Four of these isolate a servo from the airframe's vibration, so 800,000 are needed a year. Each sits in a lug 2.1 mm thick, in a 4.6 mm round seat that opens to the lug's end through a 3.3 mm mouth; the next seat is 10 mm away, across the case, and midway between the two a rib 1.2 mm thick stands on top of the lug. The seat's centre is 4.7 mm from the servo's end wall. Below the lug is the airframe's plate, whose opening leaves a gap of 0.7 mm beside that wall. A screw passes through a brass eyelet: 3 mm outside, 4 mm long, with a flange 5 mm wide and 0.3 mm thick. Together the four resist a pushrod's pull of 78 N, in fuel residue and up to 60 °C.

The rubber must separate the lug from both the plate and the screw, so the grommet is a spool: a 4.6 mm neck between two flanges 1.5 mm thick. NBR is soft enough to squeeze through the 3.3 mm mouth and withstands fuel. The flanges are 8.4 mm wide, which leaves 1.6 mm to the neighbour, and on top of the lug 0.2 mm to the rib between them.

The bore is 2.7 mm and grips the 3 mm eyelet. Each end is dished by 0.4 mm, so the eyelet's flange lies below the rubber's face. The eyelet is 4.3 mm long in all and the grommet 5.1 mm, so the brass limits how far a screw can crush the rubber.

The lower flange runs on toward the servo's wall and ends in a lip 0.6 mm thick that hangs 1 mm down. It nearly fills the 0.7 mm gap and keeps the case from knocking against the opening's edge.

The part in FreeCAD (millimetres):

```python
"""Mounting grommet. A square-flanged spool, dished at both ends. The lower flange runs on to the case, and ends there in a lip."""

import FreeCAD as App
import Part
from FreeCAD import Vector

CASE_L = 38.1
LUG_T = 2.1
MOUNT_L = 47.5
SEAT_D = 4.6
GROMMET_L, GROMMET_W, GROMMET_R, GROMMET_FLANGE_T = 7.4, 8.4, 1, 1.5
GROMMET_DISH_D, GROMMET_DISH_DEPTH = 5.4, 0.4
GROMMET_LIP_T, GROMMET_LIP_H, GROMMET_LIP_GAP = 0.6, 1, 0.05  # the lip lies between the case and the edge of a 39.5 opening
GROMMET_H = 2 * GROMMET_FLANGE_T + LUG_T
EYELET_D = 3
EYELET_SQUEEZE = 0.3


def flange(z):
    box = Part.makeBox(GROMMET_L, GROMMET_W, GROMMET_FLANGE_T, Vector(-GROMMET_L / 2, -GROMMET_W / 2, z))
    corners = [e for e in box.Edges if e.BoundBox.ZLength > GROMMET_FLANGE_T / 2]
    return box.makeFillet(GROMMET_R, corners)


lip_x = (CASE_L - MOUNT_L) / 2 + GROMMET_LIP_GAP
grommet = flange(0).multiFuse([
    flange(GROMMET_H - GROMMET_FLANGE_T),
    Part.makeBox(-lip_x, GROMMET_W, GROMMET_FLANGE_T, Vector(lip_x, -GROMMET_W / 2, 0)),
    Part.makeBox(GROMMET_LIP_T, GROMMET_W, GROMMET_LIP_H, Vector(lip_x, -GROMMET_W / 2, -GROMMET_LIP_H)),
    Part.makeCylinder(SEAT_D / 2, GROMMET_H),
]).removeSplitter()
grommet = grommet.cut(Part.makeCylinder((EYELET_D - EYELET_SQUEEZE) / 2, GROMMET_H))
for z in (0, GROMMET_H):
    grommet = grommet.cut(Part.makeCylinder(GROMMET_DISH_D / 2, 2 * GROMMET_DISH_DEPTH, Vector(0, 0, z - GROMMET_DISH_DEPTH)))

result = grommet.removeSplitter()
Part.show(result)
```
